- Lower half of a tilt joint: it caps a column sleeve and carries one side of a conveyor body.
- Datum: the pivot axis, in the face clamped to the tilting bracket. "Behind" means away from the bracket.
- Bracket: spigot 29.8 diameter, 18 long; a stop lug 8 long and 7.7 wide on a 30 radius, its end centres 10° each side of top. It tilts 30° each way, and its round edge swings down to 29.2 below the pivot.
- An M16 bolt from behind, with a 39 mm washer, clamps the joint at 135 N m. An M8 set screw from the side must brake the spigot.
- Sleeve: top 33 below the pivot, 85 × 32 outside, middle plane 11 behind the face. Opening 73 × 24.8, offset 0.5 sideways. Two M6 screws from behind, 52 apart, 11 below its top.
- Load: 600 N down, 125 N m about the pivot.
- 100 a year; oil and wash water.

Socket, stop groove and tenon must agree closely, and 100 a year pays for no mould. I mill it from 6061-T6 and hard-anodise it against wear.

- **Clamping:** the bolt gives about 42 kN. A recess 40 mm across moves contact outward to a mean radius near 29 mm. At friction 0.15 the face alone holds 42 kN × 0.15 × 29 mm = 183 N m, against 125.
- **Socket:** 30 mm across and 19 deep, so the spigot never bottoms. 8 mm of metal remains under the washer.
- **Stops:** a groove 8 wide and 8.5 deep, its end centres 40° each side of top, stops the lug at 30°.
- **Seat:** a 3 mm flange covers the sleeve's end. Its top lies 30 below the pivot, 0.8 clear of the swinging bracket.
- **Tenon:** 72.5 × 24.5 and 22 long, with threads 14 deep. The M6 screws draw it against the sleeve's wall.

CAD program (CadQuery, mm):

```python
"""Left knuckle."""

import math

import cadquery as cq

CLEAR = {4: 4.5, 5: 5.5, 6: 6.6, 8: 9, 10: 11, 16: 17.5}  # clearance holes
CORE = {4: 3.3, 5: 4.2, 6: 5, 8: 6.8, 10: 8.5, 20: 18.5}  # tapping drills
PITCH = {4: 0.7, 5: 0.8, 6: 1, 8: 1.25, 10: 1.5, 16: 2, 20: 1.5}  # M20 is a fine thread
LEAD_IN = 1  # chamfer of what is pushed into a seat
FOOT_X = 150
POST_W = 72
POST_T = 24
SLEEVE_W = 85
SLEEVE_T = 32
SLEEVE_L = 234
SLEEVE_Z = 213
SLEEVE_R = 2.5
SLEEVE_ROOM_W, SLEEVE_ROOM_T = POST_W + 1, POST_T + 0.8  # takes the tolerances of both extrusions, EN 12020-2
TENON_W, TENON_T, TENON_L, TENON_R, TENON_SCREW_Y, TENON_THREAD = 72.5, 24.5, 22, 2, 26, 14
SLEEVE_TOP = SLEEVE_Z + SLEEVE_L
PIVOT_Z, JOINT_X = 480, 161
TILT = 30  # each way
KNUCKLE_R, KNUCKLE_FLANGE, KNUCKLE_FLARE, LOCK_X = 37, 3, 5.5, -12
SPIGOT_D = 30
SPIGOT_L = 18
PIVOT_D = 16
RECESS_D, RECESS_DEEP = 40, 0.5  # the joint face bears outside this recess
STOP_LUG_D = 8
STOP_LUG_L = 8
STOP_LUG_R = 30
STOP_LUG_SWING = 10
SOCKET_DEEP, STOP_GROOVE_DEEP = SPIGOT_L + 1, STOP_LUG_L + 0.5
KNUCKLE_T = JOINT_X - FOOT_X + SLEEVE_T / 2
KNUCKLE_MID, KNUCKLE_SEAT = FOOT_X - JOINT_X, SLEEVE_TOP - PIVOT_Z
TENON_BACK, TENON_MID = KNUCKLE_MID - SLEEVE_ROOM_T / 2, (POST_W - SLEEVE_ROOM_W) / 2
SIDES = (1, -1)  # right, left


def blind_thread(d, depth):
    """What drill and tap take out of a blind hole that runs from the origin toward -z."""
    drilled = depth + 2 * PITCH[d]
    return (
        cq.Workplane("XZ")
        .polyline([(0, 0), (0, -drilled - 0.3 * CORE[d]), (CORE[d] / 2, -drilled), (CORE[d] / 2, -depth), (d / 2, -depth), (d / 2, 0)])
        .close()
        .revolve(360, (0, 0, 0), (0, 1, 0))
    )


def knuckle_outline():
    """Round about the pivot, it flares into the flange."""
    flange = KNUCKLE_SEAT + KNUCKLE_FLANGE
    flare = flange + KNUCKLE_FLARE
    edge = KNUCKLE_R + KNUCKLE_FLARE
    bend = KNUCKLE_FLARE * math.sqrt(0.5)
    return (
        cq.Workplane("YZ")
        .moveTo(-edge, KNUCKLE_SEAT)
        .lineTo(edge, KNUCKLE_SEAT)
        .lineTo(edge, flange)
        .threePointArc((edge - bend, flare - bend), (KNUCKLE_R, flare))
        .lineTo(KNUCKLE_R, 0)
        .threePointArc((0, KNUCKLE_R), (-KNUCKLE_R, 0))
        .lineTo(-KNUCKLE_R, flare)
        .threePointArc((-edge + bend, flare - bend), (-edge, flange))
        .close()
    )


def knuckle_flange(height):
    return (
        cq.Workplane("XY", origin=(KNUCKLE_MID, 0, KNUCKLE_SEAT))
        .rect(SLEEVE_T, SLEEVE_W)
        .extrude(height)
        .edges("|Z")
        .fillet(SLEEVE_R)
    )


def knuckle_tenon():
    """It lies against the sleeve's wall behind, where the screws draw it."""
    return (
        cq.Workplane("XY", origin=(TENON_BACK + TENON_T / 2, TENON_MID, KNUCKLE_SEAT))
        .rect(TENON_T, TENON_W)
        .extrude(-TENON_L)
        .edges("|Z")
        .fillet(TENON_R)
    )


def over_pivot(swing, width):
    """A curved slot that reaches so many degrees each way."""
    inner, outer = STOP_LUG_R - width / 2, STOP_LUG_R + width / 2
    s, c = math.sin(math.radians(swing)), math.cos(math.radians(swing))
    return (
        cq.Workplane("YZ")
        .moveTo(outer * s, outer * c)
        .threePointArc((0, outer), (-outer * s, outer * c))
        .tangentArcPoint((-inner * s, inner * c), relative=False)
        .threePointArc((0, inner), (inner * s, inner * c))
        .tangentArcPoint((outer * s, outer * c), relative=False)
        .close()
    )


def stop_groove():
    """Its ends limit the tilt."""
    return over_pivot(TILT + STOP_LUG_SWING, STOP_LUG_D).extrude(-STOP_GROOVE_DEEP)


def make_right_knuckle():
    """Lower half of the tilt joint. The origin is on the pivot, in the face that the bracket is clamped to."""
    knuckle = (
        knuckle_outline()
        .extrude(-KNUCKLE_T)
        .intersect(knuckle_flange(KNUCKLE_R - KNUCKLE_SEAT + 1))
        .union(knuckle_flange(KNUCKLE_FLANGE))
        .union(knuckle_tenon())
        .faces("<Z")
        .edges()
        .chamfer(LEAD_IN)
    )
    knuckle = (
        knuckle.copyWorkplane(cq.Workplane("YZ"))
        .pushPoints([(0, 0)])
        .cboreHole(CLEAR[PIVOT_D], SPIGOT_D, SOCKET_DEEP)
        .copyWorkplane(cq.Workplane("YZ"))
        .pushPoints([(0, 0)])
        .hole(RECESS_D, RECESS_DEEP)
    )
    knuckle = knuckle.cut(stop_groove())
    lock = cq.Workplane("XZ", origin=(LOCK_X, 0, 0)).circle(4).extrude(KNUCKLE_R + 1)  # M8 for the locking screw
    knuckle = knuckle.cut(lock)
    thread = blind_thread(6, TENON_THREAD).rotate((0, 0, 0), (0, 1, 0), -90)
    for e in SIDES:
        knuckle = knuckle.cut(thread.translate((TENON_BACK, e * TENON_SCREW_Y, KNUCKLE_SEAT - TENON_L / 2)))
    return knuckle


result = make_right_knuckle().mirror("YZ")
```
